Two equal halves close the magnetic circuit of a 60 W flyback transformer that runs at 62.5 kHz; its primary has 50 turns, needs about 0.5 mH and peaks at 2.1 A. The halves meet in the middle of a standard ETD 34 coil former with a bore of 11.3 mm, flanges of 25.4 mm and a length of 23.6 mm, whose axis lies 18 mm above the circuit board and whose pin rails, 38 mm wide and 12.6 mm high, carry the core. Each inverter holds two transformers on such cores, the second for only 35 W, in a case that gets warm, so 200,000 halves are needed a year.

At 62.5 kHz the core must be ferrite, here manganese-zinc, pressed along its legs and fired. The half is 34.2 × 10.8 mm and 17.3 mm high.

A round middle leg of 10.6 mm enters the former's bore and has 88 mm² of section. The window is 26.3 mm across, clear of the flanges, and 12.1 mm deep, so a pair leaves 24.2 mm for the 23.6 mm former. The two outer legs together have about 94 mm², so the flux isn't squeezed on its way back.

A closed ferrite circuit would saturate at 2.1 A, so the middle leg is ground 0.35 mm short, for a gap of 0.7 mm in a pair. The gap alone gives 0.4 mH, and fringing lifts that toward 0.5. The peak is then 0.5 mH × 2.1 A / (50 × 88 mm²) = 0.24 T. Equal halves need only one press tool.

The part in build123d (millimetres):

```python
"""Flyback core. One half, standing on its outer legs. The middle leg is short by half the air gap."""

from build123d import *

FLYBACK_GAP = 0.7
ETD_W, ETD_L, ETD_LEG, ETD_WINDOW, ETD_DEEP = 34.2, 17.3, 10.8, 26.3, 12.1
RISE = (Align.CENTER, Align.CENTER, Align.MIN)
CUT = Mode.SUBTRACT

with BuildPart() as core:
    Box(ETD_W, ETD_LEG, ETD_L, align=RISE)
    Cylinder(ETD_WINDOW / 2, ETD_DEEP, align=RISE, mode=CUT)
    with BuildSketch(Plane.XY.offset(FLYBACK_GAP / 2)):
        Circle(ETD_LEG / 2 - 0.1)
    extrude(amount=ETD_DEEP)

result = core.part
```
